Please design the cover for a tilting camera head. It protects camera, lamp and servo, and carries an accessory of up to 0.2 kg on a rail with two M3 screws, 40 mm apart, put in from below.

Measured from the tilt axis, forward and up: it fits over a carrier 35.2 mm wide with M2.5 threads in both sides, 16.3 up, at 16 and 36. Screw heads 3.8 mm across stand on the carrier's sides, 10.25 above and below, at 29 and 32.75, and above only at 8.3. The lens front is at 66.2, 2 up, and sees 160 degrees. The lamp's head reaches 28.5 up.

The head turns from level to 90 up and 45 down between yoke cheeks 37.2 mm apart inside. They reach 11 mm from the axis at the top, and their backs slope at 45 degrees, 10.5 mm from it. Volume is 2,000 a year.

Over a 35.2 mm carrier, with 0.1 mm of play a side and 1.5 mm sheet, the hood is 38.4 mm wide. That is wider than the gap in the yoke, so its sides have to stay clear of the cheeks in outline. Near the axis they stop 10.8 mm up, and their rear edge slopes at 45 degrees. At 90 up that edge lies parallel to the yoke's back, 1.7 mm away.

It is one laser-cut blank of 5052 with four 45 degree bends, made from the sides inwards, then countersunk, tumbled and anodised black. The roof's underside is 29.5 mm up, 1 mm over the lamp. Its front edge leads the lens by only 0.3 mm, so it stays out of the picture.

The sides are cut away round the carrier's screw heads. Each side has a comb-shaped opening with four slanted fingers, 1.2 mm wide; the carrier lies right behind it, so it passes no air. Two 3.4 mm holes in the flat roof take the rail.

The part in build123d (millimetres):

```python
"""Hood."""

from math import radians, sin, tan
from build123d import *

SHEET = 1.5
BEND_R = 1.5
BEND_OUT = BEND_R + SHEET
M25_CLEAR = 2.7
M3_CLEAR = 3.4
M25_SINK = 4.7  # head of ISO 7046 M2.5
FORK_PLAY = 0.1  # on each side of what a bent fork slides over; its screws draw it in
SERVO_FACE = 16
SERVO_HOLE_Y = 10.25
HOLE_NEAR = -8.3
CARRIER_INSIDE = SERVO_FACE + FORK_PLAY
CARRIER_HALF = CARRIER_INSIDE + SHEET
HOOD_TOP, HOOD_SLOPE, HOOD_ANGLE = 31, 8.5, 45
HOOD_INSIDE = CARRIER_HALF + FORK_PLAY
HOOD_HALF = HOOD_INSIDE + SHEET
HOOD_SETBACK = BEND_OUT * tan(radians(HOOD_ANGLE / 2))
ROOF_HALF = HOOD_HALF - HOOD_SLOPE - HOOD_SETBACK
SLOPE_L = HOOD_SLOPE / sin(radians(HOOD_ANGLE)) - 2 * HOOD_SETBACK
SIDE_TOP = HOOD_TOP - HOOD_SLOPE - HOOD_SETBACK
ROOF_FRONT, ROOF_REAR, ROOF_TAB, SIDE_FRONT, SIDE_REAR = -66.5, 10, 13.6, -62.4, 4
SIDE_OUTLINE = [(SIDE_FRONT, SIDE_TOP, 0), (SIDE_FRONT, 18, 2), (-58.1, 13.7, 2), (-58.1, -5, 2), (-48.3, -14.8, 2), (-40.2, -14.8, 2),
                (-35.3, -9.9, 2), (-35.3, 11.1, 1.5), (-33, 13.4, 1.5), (-20.1, 13.4, 0.8), (-19.3, 12.6, 0.8), (-12.7, 12.6, 1),
                (-10.9, 10.8, 0), (SIDE_REAR - SIDE_TOP + 10.8, 10.8, 0), (SIDE_REAR, SIDE_TOP, 0)]
SIDE_NOTCH_R = 2.2
VENT_OUTLINE = [(-45.8, 2.9, 0.5), (-39.1, 9.6, 0.4), (-39.1, -8.7, 1), (-41.4, -11, 1), (-45.8, -11, 0)]
FINGERS, FINGER_AT, FINGER_PITCH, FINGER_L, FINGER_W = 4, (-44.2, 1.9), 3.3, 9.8, 1.2
HOOD_SCREWS = [(-36, 16.3), (-16, 16.3)]
RAIL_HOLES = [(-46, 0), (-6, 0)]  # for M3 screws from below into the accessory rail


def outline(corners):
    """A face from corners given as x, y, radius."""
    with BuildSketch() as face:
        with BuildLine():
            Polyline([c[:2] for c in corners], close=True)
        make_face()
        for x, y, radius in corners:
            if radius:
                fillet(face.vertices().sort_by_distance((x, y, 0))[0], radius)
    flat = face.sketch.face()
    return Sketch([flat if flat.normal_at().Z > 0 else -flat])


def both_sides(half):
    """The corners of a half that starts and ends on the X axis, with their mirror image."""
    return half[1:-1] + [(x, -y, r) for x, y, r in half[-2:0:-1]]


def bend(plane, centre, start, angle, ends):
    """A bend in the sheet: its section on the plane, from a start angle, between two offsets of the plane."""
    with BuildSketch(plane.offset(ends[0])) as section:
        with BuildLine():
            inner = CenterArc(centre, BEND_R, start, angle)
            outer = CenterArc(centre, BEND_OUT, start, angle)
            Line(inner @ 0, outer @ 0)
            Line(inner @ 1, outer @ 1)
        make_face()
    extrude(section.sketch, amount=ends[1] - ends[0], dir=plane.z_dir)


def hood_roof():
    tab = ROOF_HALF - (ROOF_TAB - ROOF_REAR)
    with BuildSketch() as roof:
        add(outline(both_sides([(ROOF_FRONT, 0, 0), (ROOF_FRONT, ROOF_HALF, 0), (ROOF_REAR, ROOF_HALF, 0), (ROOF_TAB, tab, 1), (ROOF_TAB, 0, 0)])))
        with Locations(*RAIL_HOLES):
            Circle(M3_CLEAR / 2, mode=Mode.SUBTRACT)
    return roof.sketch


def hood_slope():
    """The slanted band between roof and side, from its upper edge downwards."""
    brow, rear = 3, ROOF_REAR - SIDE_REAR
    return outline([(ROOF_FRONT, 0, 0), (ROOF_FRONT, -brow, 1.5), (SIDE_FRONT, -brow - SIDE_FRONT + ROOF_FRONT, 1.5), (SIDE_FRONT, -SLOPE_L, 0),
                    (SIDE_REAR, -SLOPE_L, 0), (ROOF_REAR, rear - SLOPE_L, 1.5), (ROOF_REAR, 0, 0)])


def hood_side():
    with BuildSketch() as vent:
        add(outline(VENT_OUTLINE))
        with Locations(*[(FINGER_AT[0], FINGER_AT[1] - k * FINGER_PITCH) for k in range(FINGERS)]):
            SlotOverall(FINGER_L, FINGER_W, rotation=45, mode=Mode.SUBTRACT)
        roots = [v for v in vent.vertices() if abs(v.X - VENT_OUTLINE[0][0]) < 0.01]
        fillet(sorted(roots, key=lambda v: v.Y)[2:-1:2], 0.4)
    with BuildSketch() as side:
        add(outline(SIDE_OUTLINE))
        add(vent.sketch, mode=Mode.SUBTRACT)
        with Locations((HOLE_NEAR, SERVO_HOLE_Y)):
            Circle(SIDE_NOTCH_R, mode=Mode.SUBTRACT)
        with Locations(*HOOD_SCREWS):
            Circle(M25_CLEAR / 2, mode=Mode.SUBTRACT)
    return side.sketch


upper, lower = (-ROOF_HALF, HOOD_TOP - BEND_OUT), (BEND_OUT - HOOD_HALF, SIDE_TOP)
slope = Plane(Pos(0, *upper) * Rot(HOOD_ANGLE, 0, 0)).offset(BEND_R)
with BuildPart() as hood:
    extrude(Plane.XZ.offset(HOOD_INSIDE) * hood_side(), amount=SHEET)
    with Locations(Plane.XZ.offset(HOOD_HALF)):
        with Locations(*HOOD_SCREWS):
            CounterSinkHole(M25_CLEAR / 2, M25_SINK / 2, SHEET, 90)
    bend(Plane.YZ, lower, 90 + HOOD_ANGLE, 90 - HOOD_ANGLE, (SIDE_FRONT, SIDE_REAR))
    extrude(slope * hood_slope(), amount=SHEET)
    bend(Plane.YZ, upper, 90, HOOD_ANGLE, (ROOF_FRONT, ROOF_REAR))
    mirror(about=Plane.XZ)
    extrude(Plane.XY.offset(HOOD_TOP - SHEET) * hood_roof(), amount=SHEET)

result = hood.part
```
